We need the back and sides of an outdoor electrical wall box, 20,000 a year. Measure from the bottom edge, the middle of the back, and the cover's front face.

- The back's outer face lies 120 behind the cover face; the box is 216 wide.
- The cover is 216 wide with 1.6 thick side flanges 14 deep. It must finish flush with the sides and shed rain over them.
- A cap closes the top, its underside at 379.4; its rear skirt stands 1.9 behind the back's outer face. A bottom tray 212.2 wide is fixed for good between the sides.
- Wall screws, M6: 76 to each side, at heights 32 and 340. The back must stand off the wall.
- A cable terminal sits on an M6 stud 88 right, 189.5 up. It has 6.2 recesses, 1.5 deep, 20 above and below the stud, and passes on 31 N m.
- Earth studs, M5: 38 and 66 left, 72 up.
- Removable openings for 1 to 2-1/2 inch conduit: back, 25 right and 62 up; each side, 69 behind the cover face and 65 up.

Back and sides are one blank of 1.6 galvanised steel, so the rear corners have no seam. A progressive die does the piercing and embossing, and a brake folds the U.

The front 15 of each side steps in by 2.8. The cover's 1.6 flange then lies flush outside it with 1.2 of play, and water runs off over the lap.

Four embossed bosses, 18 across on top, hold the back 4.8 off the wall. That is three times the sheet's thickness, the usual limit for embossing. Behind the cap's skirt the bosses alone would leave only 2.9, which is 3.1 too little: outdoors, NEC 312.2 asks for at least 6 of air behind a metal box. So a loose steel spacer for M6, 18 across and 4 thick, goes between each boss and the wall; the four bring the gap to 8.8 behind the back and 6.9 behind the skirt. The box's designer is asked to pack them with every box.

Two half-sheared pegs, 6 across and 0.9 high, enter the terminal's recesses. At 40 apart they see 31 N m / 0.04 m = 775 N each. The 0.7 of sheet still joined round a peg carries that at about 59 MPa, so the stud needn't resist turning.

Each conduit opening is a nest of five rings, 35 to 75 across. Every ring hangs on one cranked tie 3 wide, and the rings lie in and out by turns, so one can be knocked out without the next. Small projections low on the sides locate the welds to the tray.

The part in CadQuery (millimetres):

```python
"""Body. Back and sides, folded from one blank; it lies on its back, whose outer face is at Z = 0. The cover's front face is at Z = 120."""

from math import copysign, cos, radians, sin
import cadquery as cq

WIDTH, DEPTH, HEIGHT = 216, 120, 381
T, BEND = 1.6, 1.6
CORNER = T + BEND
WALL_H = HEIGHT - CORNER
LIP_X, STEP_X, STEP_ANGLE, STEP_FLAT = 1.8, 15, 45, 2
LIP_HOLE, LIP_HOLE_X, LIP_HOLE_PITCH = 5, 9.5, 69
WELD_D, WELD_DENT = 6, 0.3
SIDE_WELDS, SIDE_WELD_Z = (29, 74), 10
BOSSES, BOSS_D, BOSS_H, BOSS_HOLE = [(x, z) for x in (-76, 76) for z in (32, 340)], 18, 4.8, 7  # wall fixings; a loose spacer, 4 thick, goes behind each
KNOCKOUTS = [(75, 3, 90), (63, 3, 210), (51, 3, 30), (44, 2, 100), (35, 2, 235)]  # the die cranks one tie a ring; the other nibs are sheared and wedged
TIE_W, TIE_ANGLE, TIE_BEND, KO_SLIT = 3, 28, 1.3, 0.03  # the powder coat closes the slit
TIE_L = (2 * TIE_BEND + T) * sin(radians(TIE_ANGLE)) + T * cos(radians(TIE_ANGLE))
KO_SINK = (2 * TIE_BEND + T) * (1 - cos(radians(TIE_ANGLE))) + T * sin(radians(TIE_ANGLE))
SIDE_KO = (69, 65)
BACK_KO = (25, 62)
METER_Z = 189.5
TWIN_AT = (88, METER_Z)
PEGS = [(0, -20), (0, 20)]
PEG_D = 6
PEG_H = 0.9
EARTH_AT = (-52, 72)
EARTH_STUDS = [(-14, 0), (14, 0)]
FOLD = (90, BEND)
STEP_L = (2 * BEND + T) * sin(radians(STEP_ANGLE)) + STEP_FLAT * cos(radians(STEP_ANGLE))
BODY_RUN = [WIDTH / 2 - CORNER, FOLD, DEPTH - CORNER - STEP_X - STEP_L, (STEP_ANGLE, BEND), STEP_FLAT, (-STEP_ANGLE, BEND), STEP_X - LIP_X]
TIE_RUNS = [[(way * TIE_ANGLE, TIE_BEND), T, (-way * TIE_ANGLE, TIE_BEND)] for way in (1, -1)]
BACK_STUDS = [(EARTH_AT[0] + x, EARTH_AT[1] + y) for x, y in EARTH_STUDS]


def strip(workplane, run, t, start):
    """The section of a strip whose middle line follows a run."""
    (x, y), way = start, 0
    stations = [(x, y, way)]  # the start, then the middle and the end of each step
    for step in run:
        for _ in range(2):
            if isinstance(step, tuple):
                turn = radians(step[0]) / 2
                r = copysign(step[1] + t / 2, turn)
                x += r * (sin(way + turn) - sin(way))
                y -= r * (cos(way + turn) - cos(way))
                way += turn
            else:
                x += step / 2 * cos(way)
                y += step / 2 * sin(way)
            stations.append((x, y, way))

    right = [(x + t / 2 * sin(a), y - t / 2 * cos(a)) for x, y, a in stations]
    left = [(x - t / 2 * sin(a), y + t / 2 * cos(a)) for x, y, a in stations]

    section = workplane.moveTo(*right[0])
    for i, step in enumerate(run):
        if isinstance(step, tuple):
            section = section.threePointArc(right[2 * i + 1], right[2 * i + 2])
        else:
            section = section.lineTo(*right[2 * i + 2])
    section = section.lineTo(*left[-1])
    for i, step in reversed(list(enumerate(run))):
        if isinstance(step, tuple):
            section = section.threePointArc(left[2 * i + 1], left[2 * i])
        else:
            section = section.lineTo(*left[2 * i])
    return section.close()


def half_shear(body, plane, points, d, depth):
    """Pushes the sheet in under round spots on a plane that lies on its outer face."""
    spots = cq.Workplane(plane).pushPoints(points)
    body = body.union(spots.circle(d / 2).extrude(T + depth))
    return body.cut(spots.circle(d / 2).extrude(depth))


def slug(d, nibs, h, slit=0):
    """What is knocked out for one size of conduit; its tie lies on the X axis."""
    disc = cq.Workplane("XY").circle(d / 2 - slit).extrude(h)
    nib = (
        cq.Workplane("XY", origin=(d / 2, 0, 0))
        .polyline([(-TIE_L / 2, -TIE_W / 2), (TIE_L / 2, -TIE_W), (TIE_L / 2, TIE_W), (-TIE_L / 2, TIE_W / 2)])
        .close()
        .extrude(h)
    )
    for i in range(nibs):
        disc = disc.cut(nib.rotate((0, 0, 0), (0, 0, 1), 360 * i / nibs))
    return disc


def knockout(body, place, sizes=KNOCKOUTS):
    """Each ring is lanced all round but for a cranked tie, which sets it in and out by turns. The place is on the outer face, Z inward."""
    for i, (d, nibs, angle) in enumerate(sizes):
        at, level = place * cq.Location((0, 0, 0), (0, 0, 1), angle), 0 if i % 2 else KO_SINK
        opening = slug(d, nibs, T + KO_SINK).union(
            cq.Workplane("XY", origin=(d / 2, 0, 0)).rect(TIE_L, TIE_W).extrude(T + KO_SINK)
        )
        ring = slug(d, nibs, T, KO_SLIT).translate((0, 0, level))
        tie = strip(
            cq.Workplane("XZ", origin=(0, TIE_W / 2, 0)), TIE_RUNS[i % 2][::-1], T, ((d - TIE_L) / 2, level + T / 2)
        ).extrude(TIE_W)
        body = body.cut(opening.val().moved(at)).union(ring.val().moved(at)).union(tie.val().moved(at))
    return body


def emboss(body, points, d, h):
    """A flat-topped boss with walls at 45 degrees, at each point on the back."""
    cone = cq.Solid.makeCone(d / 2 + h, d / 2, h, cq.Vector(0, 0, 0), cq.Vector(0, 0, -1))
    bosses = cq.Workplane("XY").pushPoints(points).eachpoint(lambda loc: cone.moved(loc))
    return body.union(bosses).cut(bosses.translate((0, 0, T)))


body = strip(cq.Workplane("XZ"), BODY_RUN, T, (0, T / 2)).extrude(-WALL_H).mirror("YZ", union=True)

for side in (1, -1):
    wall = cq.Plane(origin=(side * WIDTH / 2, 0, DEPTH), xDir=(0, 0, side), normal=(-side, 0, 0))
    body = knockout(body, wall.location * cq.Location((-side * SIDE_KO[0], SIDE_KO[1], 0)))
    # weld projections
    body = half_shear(body, wall, [(-side * x, SIDE_WELD_Z) for x in SIDE_WELDS], WELD_D, WELD_DENT)

body = body.cut(
    cq.Workplane("YZ")
    .center(METER_Z, DEPTH - LIP_HOLE_X)
    .rarray(LIP_HOLE_PITCH, 1, 2, 1)
    .circle(LIP_HOLE / 2)
    .extrude(WIDTH / 2, both=True)
)

# the back: knockouts, pegs that take the cable terminal's torque, wall bosses and holes for studs
body = knockout(body, cq.Location((*BACK_KO, 0)))
body = half_shear(body, cq.Plane.named("XY", (*TWIN_AT, 0)), PEGS, PEG_D, PEG_H)
body = emboss(body, BOSSES, BOSS_D, BOSS_H)
body = body.cut(
    cq.Workplane("XY", origin=(0, 0, -DEPTH / 2))
    .pushPoints(BOSSES)
    .circle(BOSS_HOLE / 2)
    .pushPoints(BACK_STUDS)
    .circle(2.5)
    .pushPoints([TWIN_AT])
    .circle(3)
    .extrude(DEPTH)
)

result = body
```
